When a robot backs up to its charging dock, two brass strips on its tail meet the dock's contacts. This part holds the strips apart from each other and from the steel frame.

Heights are in mm above the floor, x from the middle.

- Strips: 85 × 16 with round ends, 9.53 thick, centred at heights 108 and 131. Each is held from behind by M4 screws at x ±18, and has a ring terminal 9 across on its back at x 0.
- The strips' faces lie 20 behind the steel bracket's rear face, measured toward the dock, and 3 outside the robot's skin.
- The skin is aluminium, 1.9 thick, so its inner face is 15.1 from the bracket's rear face. Its openings leave 2 round each strip.
- Bracket: M4 nuts at x ±34.5, heights 76 and 150, screwed from the dock's side. It is open from x −26 to 26, heights 71 to 143.
- Two ultrasonic sensors, 16 in diameter, at x ±14.5, height 83.
- 43.8 V, 5 A. The robot may push with 200 N.
- Made 300 times a year.

Insulation decides the material, and ABS is easily milled from plate. Plain ABS burns on once lit, though, and a dirty contact can grow hot at 5 A with nobody near. The plate is therefore a flame-retardant ABS, rated UL 94 V-0 at 3 mm, since the thinnest walls, at the ends of the strips' pockets, are 3.3. At 300 a year a mould would not pay for a block this simple. All pockets open toward the dock, so one side takes nearly all the cutting and the back is only faced.

The block is 92 × 90 × 14.6. Each strip lies 4.13 deep in a pocket with 0.2 of play round it, so the pocket and not the screws takes sideways rubbing. A rib 6.6 wide stands between the two pockets. Under the strips 10.47 of plastic remain; 200 N on one strip is about 0.2 MPa.

A 22 × 13 window behind each strip lets the ring terminal sit straight on the brass. Clamped over plastic, the joint would loosen as the plastic creeps. The four fixing screws are sunk 4.6, so their 4 mm heads stay below the face. Two 16 bores take the sensors.

The part in FreeCAD (millimetres):

```python
"""Contact block. Insulates the charging strips and holds the two sonar transducers. Each strip's tag lies in a window, straight on the brass.
Milled from flame-retardant ABS plate, UL 94 V-0 at 3 mm.
Origin in the middle of the back, which lies on the bracket, 113 above the floor; y is up and z points toward the dock."""

import FreeCAD as App
import Part
from FreeCAD import Vector

CLEAR = {3: 3.4, 4: 4.5, 5: 5.5, 6: 6.6, 8: 9}
SIDES = (-1, 1)
REAR = -395
CONTACT_PROUD = 3
CONTACT, CONTACT_T, CONTACT_Z, CONTACT_SCREW_X = (85, 16), 9.53, (108, 131), 18
TAG_WINDOW = (22, 13)
SONAR_X = 14.5
SONAR_Z = 83
SONAR_BORE = 16
DOCK_Y = -378
DOCK_BLOCK, DOCK_BLOCK_R, DOCK_BLOCK_Z, DOCK_SCREWS = (92, 90, 14.6), 4, 113, (69, 74)


def grid(w, h, u=0, v=0):
    return [(u + a * w / 2, v + b * h / 2) for a in SIDES for b in SIDES]


def pair(u, v=0):
    return [(s * u, v) for s in SIDES]


def slots(size, top, spots, depth):
    """Solids with round ends about the spots, long side along x, from the top down."""
    r = size[1] / 2
    a = size[0] / 2 - r
    z = top - depth
    solids = []
    for x, y in spots:
        outline = Part.Wire([
            Part.LineSegment(Vector(x - a, y - r, z), Vector(x + a, y - r, z)).toShape(),
            Part.Arc(Vector(x + a, y - r, z), Vector(x + a + r, y, z), Vector(x + a, y + r, z)).toShape(),
            Part.LineSegment(Vector(x + a, y + r, z), Vector(x - a, y + r, z)).toShape(),
            Part.Arc(Vector(x - a, y + r, z), Vector(x - a - r, y, z), Vector(x - a, y - r, z)).toShape(),
        ])
        solids.append(Part.Face(outline).extrude(Vector(0, 0, depth)))
    return solids


def holes(top, spots, d, depth):
    return [Part.makeCylinder(d / 2, depth, Vector(x, y, top - depth)) for x, y in spots]


CONTACT_SEAT = DOCK_Y - REAR + CONTACT_PROUD - CONTACT_T
CONTACT_SPOTS = [(0, z - DOCK_BLOCK_Z) for z in CONTACT_Z]
CONTACT_SCREWS = [(s * CONTACT_SCREW_X, v) for _, v in CONTACT_SPOTS for s in SIDES]
SONAR_SPOTS, DOCK_SINK = pair(SONAR_X, SONAR_Z - DOCK_BLOCK_Z), (8, 4.6)
CONTACT_POCKETS = (CONTACT[0] + 0.4, CONTACT[1] + 0.4)

w, h, t = DOCK_BLOCK
p = Part.makeBox(w, h, t, Vector(-w / 2, -h / 2, 0))
p = p.makeFillet(DOCK_BLOCK_R, [e for e in p.Edges if e.BoundBox.ZLength > t / 2])
p = p.cut(slots(CONTACT_POCKETS, t, CONTACT_SPOTS, t - CONTACT_SEAT))
p = p.cut(slots(TAG_WINDOW, t, CONTACT_SPOTS, t))
p = p.cut(holes(t, CONTACT_SCREWS + grid(*DOCK_SCREWS), CLEAR[4], t))
p = p.cut(holes(t, grid(*DOCK_SCREWS), *DOCK_SINK))
p = p.cut(holes(t, SONAR_SPOTS, SONAR_BORE, t))

result = p
Part.show(result)
```
